A crossed roller bearing, 20 × 36 × 8 mm, lets the arm of a shoulder support turn. Its outer ring slips into an aluminium link and must be held there from the open side, without touching anything that turns.

- The ring's face stands 0.05 mm proud of the link.
- The bearing's outer ring begins at 28 mm diameter; the inner ring ends at 27.5 mm. A cap of 23.5 mm diameter sits on the inner ring.
- The link offers six M3 threads on radius 21, at 60° steps, the first 10° below the link's long axis.
- A plastic cover leaves room out to radius 30.
- A 100 N pull at the wearer's arm tilts the bearing with up to 37 N m.
- 600 a year, for left and right links alike.

Holding a ring down along its whole edge takes only a flat plate, so the keeper is laser cut from 2 mm sheet and needs no milling. A flat plate also fits both hands, turned over.

The bore is 31 mm. It covers the outer ring by 2.5 mm all round, and passes the inner ring by about 1.8 mm and the cap by 3.75 mm.

Tilting loads the worst screw with 2 × 37 / (6 × 0.021) = 587 N. The plate bends between screw and ring, over 4.25 mm, and each screw has about 18.6 mm of its width beside the hole: 587 × 4.25 / (18.6 × 2² / 6) = 201 MPa. 7075-T6 takes that with a wide margin.

The outline runs straight from ear to ear round the six screws, with ears of radius 3.6 mm, and so reaches 24.6 mm from the centre. Since the ring stands 0.05 mm proud, the screws press the plate on the ring first.

CAD program (build123d, mm):

```python
"""Bearing keeper."""

import math
from build123d import *

LIMIT_ANGLE = -40
KEEPER_R = 21
KEEPER_EAR_R = 3.6
KEEPER_SCREWS = 6
KEEPER_BORE = 31
KEEPER_T = 2
CLEAR = {3: 3.4, 4: 4.5, 5: 5.5}


def sin(angle):
    return math.sin(math.radians(angle))


def cos(angle):
    return math.cos(math.radians(angle))


def tan(angle):
    return math.tan(math.radians(angle))


def polar(radius, angle, centre=(0, 0)):
    return (centre[0] + radius * cos(angle), centre[1] + radius * sin(angle))


def bearing_of(start, end):
    return math.degrees(math.atan2(end[1] - start[1], end[0] - start[0]))


def belt(circles, inset=0.0):
    """The face inside a belt that runs anticlockwise round circles (x, y, r); r < 0 is a hollow, r = 0 a corner."""
    circles = [(x, y, r - inset if r else 0) for x, y, r in circles]
    pairs = list(zip(circles, circles[1:] + circles[:1]))
    ways = [bearing_of(a, b) - math.degrees(math.asin((b[2] - a[2]) / math.dist(a[:2], b[:2]))) for a, b in pairs]
    edges = []
    for k, (a, b) in enumerate(pairs):
        way, onward = ways[k], ways[(k + 1) % len(ways)]
        edges.append(Edge.make_line(polar(a[2], way - 90, a), polar(b[2], way - 90, b)))
        if b[2]:
            sweep = (onward - way) % 360 - (360 if b[2] < 0 else 0)
            edges.append(Edge.make_three_point_arc(*(polar(b[2], way - 90 + sweep * t, b) for t in (0, 0.5, 1))))
    return Face(Wire(edges))


def prism(face, low, high, taper=0, mode=Mode.ADD, plane=Plane.XY):
    """Extrudes a face from one height to another; it narrows on its way by taper."""
    solid = extrude(face, amount=abs(high - low), dir=(0, 0, 1), taper=taper, mode=Mode.PRIVATE)
    add((solid if high > low else solid.mirror(Plane.XY)).moved(plane.offset(low).location), mode=mode)


def rounds(diameter, low, high, places=((0, 0),), mode=Mode.ADD, draft=0):
    """Cylinders along Z; with draft they widen from low to high."""
    wide = diameter / 2 + tan(draft) * abs(high - low)
    with Locations(*[(x, y, (low + high) / 2) for x, y in places]):
        if draft:
            Cone(*((diameter / 2, wide) if high > low else (wide, diameter / 2)), abs(high - low), mode=mode)
        else:
            Cylinder(diameter / 2, abs(high - low), mode=mode)


def holes(diameter, low, high, places=((0, 0),), draft=0):
    rounds(diameter, low, high, places, Mode.SUBTRACT, draft)


KEEPERS = [polar(KEEPER_R, LIMIT_ANGLE + 360 * (k + 0.5) / KEEPER_SCREWS) for k in range(KEEPER_SCREWS)]


def keeper_outline():
    return belt([(*at, KEEPER_EAR_R) for at in KEEPERS])


with BuildPart() as keeper:
    prism(keeper_outline(), -KEEPER_T / 2, KEEPER_T / 2)
    holes(KEEPER_BORE, -KEEPER_T, KEEPER_T)
    holes(CLEAR[3], -KEEPER_T, KEEPER_T, KEEPERS)

result = keeper.part
```
